A rubber-bonded ring magnet, 15 mm outside, 9 mm inside and 4 mm long, sits on a piston's 8.9 mm hub, flush with its end. Something has to keep it there.

The piston rod screws into the hub with an M5 thread. Behind the thread it steps up to a shoulder 7.95 mm in diameter, smaller than the magnet's bore. A polyurethane washer, 14 mm outside and 1 mm thick, lies round the rod and cushions the end of the stroke; it needs a flat face to bear on. It lands on the cylinder's end wall, which has an opening 11.1 mm across for the rod. The piston pushes with up to 141 N when it lands.

The bore around all this is 16 mm, and air must pass along its wall. Switches outside the cylinder read the magnet, so its field must not be led away. Keep it short, as each millimetre lengthens the cylinder. We need 3,000 a year.

The rod's shoulder can't reach the magnet, so a washer between them does the holding. It is 15 mm across, like the magnet, which leaves 0.5 mm all round for the air. Brass is non-magnetic and turns quickly from bar.

It is 1.5 mm thick. A seat 8 mm across and 0.5 mm deep takes the rod's shoulder and centres the cap on it; the 5.2 mm hole only clears the thread. That leaves 1 mm of brass under the shoulder, clamped against the piston's hub, while the rim covers the magnet.

The front face is flat out to a 0.3 mm edge chamfer, and so supports the whole 14 mm cushion. When the piston lands, the end wall meets the cushion only from 11.1 to 14 mm across, a ring of 57 mm², so 141 N presses on this face at about 2.5 MPa.

The part in build123d (millimetres):

```python
"""Magnet cap."""

from build123d import *

EDGE = 0.3  # chamfer round the front face
ROD_BORE_D = 8  # the bore that the rod slides in; the seat has the same nominal size
MAGNET_D = 15
KEEPER_T, KEEPER_SEAT, KEEPER_HOLE_D = 1.5, 0.5, 5.2  # the magnet cap
UP = (Align.CENTER, Align.CENTER, Align.MIN)

with BuildPart() as cap:
    Cylinder(MAGNET_D / 2, KEEPER_T, align=UP)
    chamfer(cap.edges().sort_by(Axis.Z)[-1], EDGE)
    with Locations((0, 0, KEEPER_T)):
        CounterBoreHole(KEEPER_HOLE_D / 2, ROD_BORE_D / 2, KEEPER_SEAT)

result = cap.part
```
